The shaft of a drone's propeller motor guides the turning bell in two bearings and keeps it from lifting off; drive torque goes from bell to propeller without passing through it. With the motor's mounting face as zero, the bearings of 12 mm bore lie at 0 to 6 and 19 to 25 mm, spacers fill the gaps up to 38 mm, and the aluminium bell has a 12 mm bore from 38 to 46 mm. On the bell lies a propeller hub, 4 mm thick there, with a 16 mm hole that has to be centred. A washer with a 5.3 mm hole closes the stack under the lower bearing. The propeller lifts with 120 N at up to 3,750 rpm, in mist; 1,200 a year are wanted.

Lift tries to pull the bell upward off its bearings, so the shaft works as a bolt. Its head sits on top of the bell, and an M5 thread, 11 mm deep in the lower end, takes a screw that draws the washer against the lower bearing. The shaft ends 0.3 mm inside the bearing, so the washer clamps the inner rings and spacers and not the shaft.

The head is 15.95 mm across and 3 mm high, less than the hub's 4 mm, and centres the propeller. In the bell the shaft is 12.03 mm, a press fit in the 12 mm bore.

Stainless 420 resists the mist and can be hardened. The shaft is turned with stock on its seats, hardened to 50 HRC along the bearings, and then ground to 12 mm there and to 12.03 mm in the bell. If the seat in the bell ran right up to the head, lathe and wheel would leave a radius in the corner, and that would hold the head off the edge of the bell's bore. So a relief groove lies right under the head, 1 mm wide and 11.6 mm across at its floor. It is turned before hardening, and the wheel runs out in it. The radius in its own corner may be 0.2 mm at most, so that it ends short of the bell's 12 mm bore or just at its edge. The press fit keeps 6.5 mm of full diameter.

The part in CadQuery (millimetres):

```python
"""Motor shaft."""

import cadquery as cq

PITCH = {3: 0.5, 4: 0.7, 5: 0.8, 6: 1, 8: 1.25}
LEAD_IN = 0.5
SHAFT_D = 12
BEARING_W = 6
SPACER_L = 13
BELL_SEAT = 2 * (BEARING_W + SPACER_L)
BELL_TOP = 46
SHAFT_HEAD = (16, 3)
HEAD_RELIEF = (11.6, 1)  # a groove under the head, across its floor and wide; corner radius 0.2 at most, so that the head lies flat on the bell


def revolved(outside, inside=()):
    """A turned piece, from its outside and inside outlines (radius, z), both with z rising."""
    inside = inside or [(0, outside[0][1]), (0, outside[-1][1])]
    return cq.Workplane("XZ").polyline([*outside, *reversed(inside)]).close().revolve(360, (0, 0), (0, 1))


def tap_drill(d):
    return {8: 6.8}.get(d, round(d - PITCH[d], 1))


def blind_thread(d, depth, z):
    """A tapped hole up from height z, drilled three pitches deeper."""
    base = cq.Workplane("XY", origin=(0, 0, z))
    drilled = base.circle(tap_drill(d) / 2).extrude(depth + 3 * PITCH[d])
    return cq.Workplane("XY", origin=(0, 0, z)).circle(d / 2).extrude(depth).union(drilled)


PRESS_R, SHAFT_END = SHAFT_D / 2 + 0.015, 0.3
SHAFT_OUTSIDE = [(SHAFT_D / 2 - LEAD_IN, SHAFT_END), (SHAFT_D / 2, SHAFT_END + LEAD_IN), (SHAFT_D / 2, BELL_SEAT), (PRESS_R, BELL_SEAT + 0.5), (PRESS_R, BELL_TOP - HEAD_RELIEF[1]),
                 (HEAD_RELIEF[0] / 2, BELL_TOP - HEAD_RELIEF[1]), (HEAD_RELIEF[0] / 2, BELL_TOP), (SHAFT_HEAD[0] / 2 - 0.025, BELL_TOP),
                 (SHAFT_HEAD[0] / 2 - 0.025, BELL_TOP + SHAFT_HEAD[1] - LEAD_IN), (SHAFT_HEAD[0] / 2 - LEAD_IN, BELL_TOP + SHAFT_HEAD[1])]

shaft = revolved(SHAFT_OUTSIDE).cut(blind_thread(5, 11, SHAFT_END))

result = shaft
```
